Three motor leads, each 3.5 mm across, leave a drone motor through an aluminium plate, and the edge must not chafe them. We need one guard per motor, 6,000 a year.

The plate is 3 mm thick. Its opening is 11 mm (radial) by 13.8 mm with 3.3 mm corners, centred 36.5 mm from the motor's axis. On the inner side a round wall rises at 41 mm radius, just short of the opening's outer end. The opening is cut 0.7 mm up into this wall. The outside face is flat only to 40.3 mm radius, then slopes away toward the motor at 49 degrees, so at the opening's outer end the edge lies 1.9 mm higher. The leads run as a triangular bundle and turn outward by about 40 degrees as they leave.

The guard goes on once the leads are in place: it is slid up over them and pushed in from outside, without tools, and must then stay put under vibration. Up to 10 mm outside the plate is free. Expect sun, spray, 60 °C air and warmth from the motor.

It has to stretch into place and then hold, in heat and sun, which suits moulded silicone. The neck matches the opening and the plate's 3 mm. Outside, a 12.4 × 14.8 mm foot overlaps the edge at the inner end and both sides. At the outer end the face slopes away, and the foot hangs 1.9 mm clear of the edge. Inside, a barb 0.5 mm wide and 0.8 mm high springs out behind the plate. The barb is trimmed at 40.9 mm radius, because the wall at 41 leaves it no room there. Foot and barb therefore grip the plate on three sides only.

With a plain neck, 41 mm from the axis inside, the trim would take away nearly 10 mm of the barb, and there the wall's lower edge would face the leads. The neck's outer end therefore thickens inward by 1 mm, to 40 mm from the axis at the barb's top. The extra tapers to nothing at the outside face, where the leads turn outward and need the room. Above it a tongue 11.8 mm wide stands between the leads and the wall, trimmed at 40.9 mm like the barb. The wall steps back 2 mm above the plate, so the tongue rises 2.5 mm and shields that edge too. It is 0.8 mm thick in the middle and 0.4 mm at its sides, with the wall close behind it.

Walls are 1 mm, so the neck is 9 × 11.8 mm inside. The thicker outer end leaves 8 mm of the 9 at the narrowest. The lead triangle needs 7 × 6.5 mm and still slides through. This makes the piece a guard, not a seal.

The boot leans outward and its mouth is cut at 42 degrees, following the leads. It stands about 6.3 mm below the plate. The mould parts on the middle plane, and one core forms the inside and draws out through the neck, the silicone stretching over it.

The part in CadQuery (millimetres):

```python
"""Grommet. Pushed in from outside until its barb springs out behind the plate.

The motor's axis is z, +x runs through the middle of the opening, and z = 0 is the plate's outside face, with the motor above it.
"""

import math

import cadquery as cq

PLATE_T, RECESS_D = 3, 82
RIM_H = 10.7
EXIT_X, EXIT_SIZE, EXIT_FILLET = 36.5, (11, 13.8), 3.3
BOOT_FOOT = (36.8, 0, 12.4, 14.8, 3.8)  # centre x, z, length, width and corner radius of a section
BOOT_HEAD = (42.2, -7, 11.6, 12.4, 5.4)
MOUTH_AT, MOUTH_LEAN = (39.8, 0, -2.8), 42
GROMMET_WALL, BARB, BARB_H = 1, 0.5, 0.8
# The neck's outer end thickens inward toward the barb, and a tongue above it keeps the leads off the wall's edges
END_EXTRA, TONGUE_T, TONGUE_H = 1, 0.8, 2.5


def oblong(x, z, length, width, corner, inset=0):
    outline = cq.Sketch().rect(length - 2 * inset, width - 2 * inset).vertices().fillet(corner - inset)
    return outline.reset().moved(cq.Location(cq.Vector(x, 0, z)))


def neck(z, inset=0):
    return oblong(EXIT_X, z, *EXIT_SIZE, EXIT_FILLET, inset)


def mouth():
    lean = math.radians(MOUTH_LEAN)
    return cq.Plane(origin=MOUTH_AT, xDir=(0, 1, 0), normal=(math.sin(lean), 0, -math.cos(lean)))


boot = (
    cq.Workplane("XY")
    .placeSketch(oblong(*BOOT_FOOT), oblong(*BOOT_HEAD))
    .loft(ruled=True)
    .cut(cq.Workplane(mouth()).rect(60, 60).extrude(30))
)

tongue = (
    cq.Workplane("XY")
    .box(GROMMET_WALL, EXIT_SIZE[1] - 2 * GROMMET_WALL, TONGUE_H, centered=(False, True, False))
    .translate((RECESS_D / 2 - 0.1 - TONGUE_T, 0, PLATE_T))
)
barb = (
    cq.Workplane("XY")
    .placeSketch(neck(PLATE_T, -BARB), neck(PLATE_T + BARB_H, 0.3))
    .loft(ruled=True)
    .union(tongue)
    .intersect(cq.Workplane("XY").circle(RECESS_D / 2 - 0.1).extrude(RIM_H, both=True))
)

throat = oblong(EXIT_X - END_EXTRA / 2, PLATE_T + BARB_H, EXIT_SIZE[0] - END_EXTRA, EXIT_SIZE[1], EXIT_FILLET, GROMMET_WALL)
passage = (
    cq.Workplane("XY")
    .placeSketch(throat, neck(0, GROMMET_WALL), oblong(*BOOT_HEAD, GROMMET_WALL))
    .loft(ruled=True)
)

grommet = (
    boot
    .union(cq.Workplane("XY").placeSketch(neck(0)).extrude(PLATE_T))
    .union(barb)
    .cut(passage)
)

result = grommet
```
